Inside a lift column two flat cables, each 8 mm wide and 0.9 thick, rise along the rear wall, turn over a support and hang in a loop to the moving arm. Design that support; 30 a year.

Measure x from the mast's face, y from the inside of the rear wall, z from the middle of the mast's two M3 threads, which lie at y 4.9, z ±11. The cables' middle is at x 39. They lie one on the other, pass behind the support and come down in front of it. A clamp 21 x 5 mm presses them on its top; its two 2.2 mm tapping screws, 13 long, stand 7 and 13.5 mm from the cables' middle toward the mast, and the clamp is 4 mm high.

The column's side wall is at x 44. The lift passes at y 8 and beyond, or at y 9.5 within 11 mm of the mast. Past x 34 it keeps to y 27 and beyond, so the cables hang beside it. Allow for a 5 N tug.

The gap between wall and lift is only 8 mm, and the cables need 1.8 mm of it. That leaves a slim arm: 5 mm thick, with 2.4 mm behind it for the cables and 0.6 mm in front for the lift.

I print it in PA12. It insulates, needs no tool, and bar and foot come as one piece. It is printed lying flat, so the layers run along the arm.

The arm is 10 mm high. The clamp's screws reach 9 mm into it, through 1.7 mm pilot holes. A 5 N tug at 35 mm from the foot gives at most 175 / 42 = 4.2 MPa, across the thin side, which is little for nylon.

The foot is 4 mm thick and 32 mm high, so its two M3 screws stand above and below the arm, where a key gets at them. Fillets of 2 mm ease the corners above and below the arm. Those at its front and back, where the 4.2 MPa arises, stay sharp; even three times that stress, 13 MPa, is well within what PA12 bears.

The part in FreeCAD (millimetres):

```python
"""Cable bar.

The origin is the column's: the mast's face lies at x -16, the inside of the rear wall at y 6 and the middle of the mast's two threads at z 400.
"""

import FreeCAD as App
import Part
from FreeCAD import Vector

XM = Vector(-1, 0, 0)
ZM = Vector(0, 0, -1)


def grid(xs, ys, zs):
    """Every point of a pattern; a single number stands for one row."""
    xs, ys, zs = (v if isinstance(v, (tuple, list)) else (v,) for v in (xs, ys, zs))
    return [Vector(x, y, z) for x in xs for y in ys for z in zs]


def pair(middle, apart):
    return (middle - apart / 2, middle + apart / 2)


CLEAR = {2: 2.4, 2.5: 2.9, 3: 3.4, 4: 4.5, 5: 5.5}  # ISO 273 medium
MAST_X = (-28, -16)
MOUNT_X = 27.5
LOOP_X = 23
BAR_Y = (8.4, 13.4)
BAR_Z = (395, 405)
BAR_FOOT = (4, 7.8, 32)
BAR_SCREWS = grid(MAST_X[1] + BAR_FOOT[0], sum(BAR_Y) / 2, pair(sum(BAR_Z) / 2, 22))
CABLE_CLAMP_HOLES = (-7, -13.5)


def slab(xs, ys, zs):
    return Part.makeBox(xs[1] - xs[0], ys[1] - ys[0], zs[1] - zs[0], Vector(xs[0], ys[0], zs[0]))


def drilled(points, way, d, depth):
    return [Part.makeCylinder(d / 2, depth, p, way) for p in points]


CLAMP_HOLES = grid([LOOP_X + x for x in CABLE_CLAMP_HOLES], sum(BAR_Y) / 2, BAR_Z[1])

foot, wide, high = BAR_FOOT
bar = slab((MAST_X[1], MOUNT_X), BAR_Y, BAR_Z)
bar = bar.fuse(slab((MAST_X[1], MAST_X[1] + foot), pair(sum(BAR_Y) / 2, wide), pair(sum(BAR_Z) / 2, high))).removeSplitter()
corners = [e for e in bar.Edges
           if abs(e.CenterOfMass.x - (MAST_X[1] + foot)) < 1e-4
           and min(abs(e.CenterOfMass.z - z) for z in BAR_Z) < 1e-4]
bar = bar.makeFillet(2, corners)
holes = drilled(BAR_SCREWS, XM, CLEAR[3], foot)
holes += drilled(CLAMP_HOLES, ZM, 1.7, BAR_Z[1] - BAR_Z[0])

result = bar.cut(holes).removeSplitter()
Part.show(result)
```
